This box on the elbow of a stone grinding robot holds a plug strip and a circuit board. 200 a year.

Datum: the bracket's top face, midway between its four M6 holes; x forward, z up, in mm.

- Bracket: M6 at (±13, ±31); cable opening 36 × 76, corners 8, centred at (-49, 8).
- Lid: flanks inside at y ±58, roof at z 75, from x -84 to 96, past both ends of the box. Its foam is 2.1 thick when squeezed at the flanks; 2 mm spacers stop the roof. M4 screws at x -64 and 74, y ±42.
- Front end: M32 gland at y -22, z 38.
- Rear end: M14 air outlet at (y -28, z 55); grommet for a 16 hole at (-30, 24); plug strip on M4 at y -1 and 43, z 52.
- Board 84 × 96 on M3 posts at x 20 ± 37, y ±43, put in from above.
- An M4 earth point. Spray outside.

The lid already closes the top and both flanks, so the box needs only a floor, two ends and something for the lid's screws to grip. That is one strip of 2 mm DC01 steel, laser cut with all its holes and bent four times, with parallel bends and no welds.

It is 166 long, so the lid overhangs both ends. The width is 116 - 2 × 2.1 = 111.8, which squeezes the foam to its fitted thickness. The height is 73, which leaves 2 for the spacers.

The ends turn inwards at the top as 22 mm lips. They carry clinch nuts for the lid, since 2 mm of sheet is too thin for an M4 thread. Between the lips 122 mm stay open, enough for the 84 mm board. The board's posts and the earth stud are clinched into the floor in the same way. The M6 screws clamp floor and bracket together.

The model, in OpenSCAD:

```openscad
// Junction box. The brief's datum lies at (140, 0, 270) here; the axes run the same way.

$fn = 96;
eps = 0.01;

CLEARANCE_M4 = 4.5;
CLEARANCE_M6 = 6.6;
MOTOR_CABLE = 11;

function corners_of(u, v) = [[u, v], [-u, v], [-u, -v], [u, -v]];

PAD_X = 140;
PAD_Z = 266;
PAD_SCREWS = corners_of(13, 31);
BRACKET = 4;
SHEET = 2;
BOX_SPAN = [62, 228];
BOX_HALF = 60;
BOX_TALL = 77;
BOX_LIP = 22;
BOX_FLOOR = PAD_Z + BRACKET;
BOX_INLET = [91, 8, 36, 76];  // x, y, length and width of the cable opening in the floor
LID_EDGE = 14;
LID_PAD_FITTED = 2.1;
LID_SPACER = 2;  // height; stops the lid when its roof pad is squeezed by a third
LID_SCREWS = [for (x = [BOX_SPAN[0] + LID_EDGE, BOX_SPAN[1] - LID_EDGE], y = [-42, 42]) [x, y]];
BOX_EARTH = [80, -44];  // x and y of the earth stud
AIR_OUTLET = [-28, 55, 14];  // y, height and thread of the air outlet
BOX_GLAND = [-22, 38];  // y and height of the M32 gland
BOX_GROMMET = [-30, 24, MOTOR_CABLE];  // y and height of the grommet, and the diameter of its cable, for which the hole is 5 larger
STRIP_Y = 21;
STRIP_Z = BOX_FLOOR + 52;
STRIP_SCREWS = [[-22, 0], [22, 0]];
BRAKE_BOARD_X = 160;
BRAKE_POSTS = corners_of(37, 43);

LID_UNDER = BOX_FLOOR + BOX_TALL - SHEET;
TRAY_HALF = BOX_HALF - SHEET - LID_PAD_FITTED;
TRAY_TOP = LID_UNDER - LID_SPACER;

x0 = BOX_SPAN[0];
x1 = BOX_SPAN[1];
t = SHEET;

module panel(u0, u1, v0, v1, radius = 0) {
    offset(r = radius) offset(delta = -radius)
        translate([u0, v0]) square([u1 - u0, v1 - v0]);
}

// Extrudes an x-z profile across the tray.
module across(half) {
    rotate([90, 0, 0]) linear_extrude(2 * half, center = true) children();
}

// Holes through a sheet that lies on the xy plane.
module drill(at, d) {
    for (p = at)
        translate([p[0], p[1], -eps]) cylinder(d = d, h = SHEET + 2 * eps);
}

// Stands a sheet's holes up in an end wall: x runs along y, and y runs up.
module wall(x, y, z) {
    translate([x, y, z]) rotate([90, 0, 90]) children();
}

module inlet_outline() {
    translate([BOX_INLET[0], BOX_INLET[1]])
        offset(r = 8) square([BOX_INLET[2] - 16, BOX_INLET[3] - 16], center = true);
}

module tray() {
    difference() {
        across(TRAY_HALF) panel(x0, x1, BOX_FLOOR, TRAY_TOP, 2 * t);
        across(TRAY_HALF + eps) panel(x0 + t, x1 - t, BOX_FLOOR + t, TRAY_TOP - t, t);
        across(TRAY_HALF + eps) panel(x0 + BOX_LIP, x1 - BOX_LIP, TRAY_TOP - 2 * t, TRAY_TOP + t);
        translate([0, 0, BOX_FLOOR - eps]) linear_extrude(t + 2 * eps) inlet_outline();

        // floor
        translate([PAD_X, 0, BOX_FLOOR]) drill(PAD_SCREWS, CLEARANCE_M6);
        translate([BRAKE_BOARD_X, 0, BOX_FLOOR]) drill(BRAKE_POSTS, 4.2);
        translate([0, 0, TRAY_TOP - SHEET]) drill(LID_SCREWS, 5.4);  // for self-clinching nuts M4
        translate([0, 0, BOX_FLOOR]) drill([BOX_EARTH], 4);  // for a self-clinching stud M4

        // end walls
        wall(x0, AIR_OUTLET[0], BOX_FLOOR + AIR_OUTLET[1]) drill([[0, 0]], AIR_OUTLET[2] + 0.5);
        wall(x1 - t, BOX_GLAND[0], BOX_FLOOR + BOX_GLAND[1]) drill([[0, 0]], 32.5);
        wall(x0, BOX_GROMMET[0], BOX_FLOOR + BOX_GROMMET[1]) drill([[0, 0]], BOX_GROMMET[2] + 5);
        wall(x0, STRIP_Y, STRIP_Z) drill(STRIP_SCREWS, CLEARANCE_M4);
    }
}

tray();
```
